A robot's cables rise through the middle of its turning waist drive. This fixed sleeve keeps them off the moving parts and keeps the drive's grease off them.

Heights are from the underside of the base's 18 mm deck:

- Deck: 52 mm bore, O-ring recess at the underside, three M4 threads on a 65 mm circle. Access is from below.
- Drive shaft: 51 mm bore, from 64 to 128 mm, about 800 rpm.
- Lip seal for a 48 mm shaft, from 130 to 138 mm. It turns with the waist, ±170°.
- Cable bundle 34 mm across, which twists with the waist. A bush, 2.5 mm thick, goes into each mouth.
- The upper mouth must stand above the seal, in the cable room.
- 300 a year.

Shaft and bundle leave a narrow ring to work in. The seal sets the outside at 48 mm, which clears the spinning shaft by 1.5 mm. A 42 mm bore leaves a 3 mm wall, and with the bushes in place 37 mm for the 34 mm bundle.

A lip seal needs a smooth track, so I take C45, turned from hollow bar, with the track ground. The whole is then blackened.

At the foot the tube thickens to 52 mm, less 0.04 mm of play, over the deck's 18 mm; this centres it. Below that a 74 mm collar, 4 mm thick, closes over the O-ring and takes three M4 screws. The tube can so be pushed up from below after the waist is assembled. It ends 146 mm above the deck's underside, 8 mm over the seal.

The top edge has to enter the seal. The lip faces down to the grease, and so meets the rising tube; a 0.5 mm chamfer would only narrow the tube to 47 mm, which can cut the lip or fold it over. So this edge has a polished 20° lead-in from 48 down to 44.5 mm, 4.8 mm long; its lower end is 3.2 mm above the seal, so the lip runs on the full track. Inside it a flat 0.75 mm wide is left for the upper bush to stand on. That bush goes in last, from the cable room, so that its rim doesn't catch the lip either.

CAD program (CadQuery, mm):

```python
"""J1 cable tube. ."""

from math import radians, tan
import cadquery as cq

PLAY = 0.04  # off a spigot's diameter
LEAD_IN = 0.5
M4_CLEARANCE = 4.5
TUBE_SEAL_BORE = 48
DECK_UNDER = 172
J1_FACE = 190
J1_TUBE_BORE = 42
J1_TUBE_SEAT = 52
J1_TUBE_COLLAR = 74
J1_TUBE_TOP = 318
SEAL_ENTRY, SEAL_ENTRY_ANGLE = 44.5, 20  # the tube's top edge narrows to this, polished, so that the seal's lip slides over it

COLLAR_THICK = 4
J1_TUBE_LONG = J1_TUBE_TOP - DECK_UNDER
J1_TUBE_ENTRY = J1_TUBE_LONG - (TUBE_SEAL_BORE - SEAL_ENTRY) / 2 / tan(radians(SEAL_ENTRY_ANGLE))  # the lead-in's lower end

collar = J1_TUBE_COLLAR / 2
seat = (J1_TUBE_SEAT - PLAY) / 2
seat_top = J1_FACE - DECK_UNDER
neck = TUBE_SEAL_BORE / 2
bore = J1_TUBE_BORE / 2

# Profile of (radius, height), with a lead-in on every outer corner
profile = [
    (collar - LEAD_IN, -COLLAR_THICK),
    (collar, -COLLAR_THICK + LEAD_IN),
    (collar, -LEAD_IN),
    (collar - LEAD_IN, 0),
    (seat, 0),
    (seat, seat_top - LEAD_IN),
    (seat - LEAD_IN, seat_top),
    (neck, seat_top),
    (neck, J1_TUBE_ENTRY),
    (SEAL_ENTRY / 2, J1_TUBE_LONG),
    (bore + LEAD_IN, J1_TUBE_LONG),
    (bore, J1_TUBE_LONG - LEAD_IN),
    (bore, -COLLAR_THICK + LEAD_IN),
    (bore + LEAD_IN, -COLLAR_THICK),
]
piece = cq.Workplane("XZ").polyline(profile).close().revolve(360, (0, 0, 0), (0, 1, 0))

# Cable tube screws
screw_holes = (
    cq.Workplane("XY", origin=(0, 0, -COLLAR_THICK))
    .polarArray((J1_TUBE_COLLAR - 9) / 2, -90, 360, 3)
    .circle(M4_CLEARANCE / 2)
    .extrude(COLLAR_THICK + 1)
)

result = piece.cut(screw_holes)
```
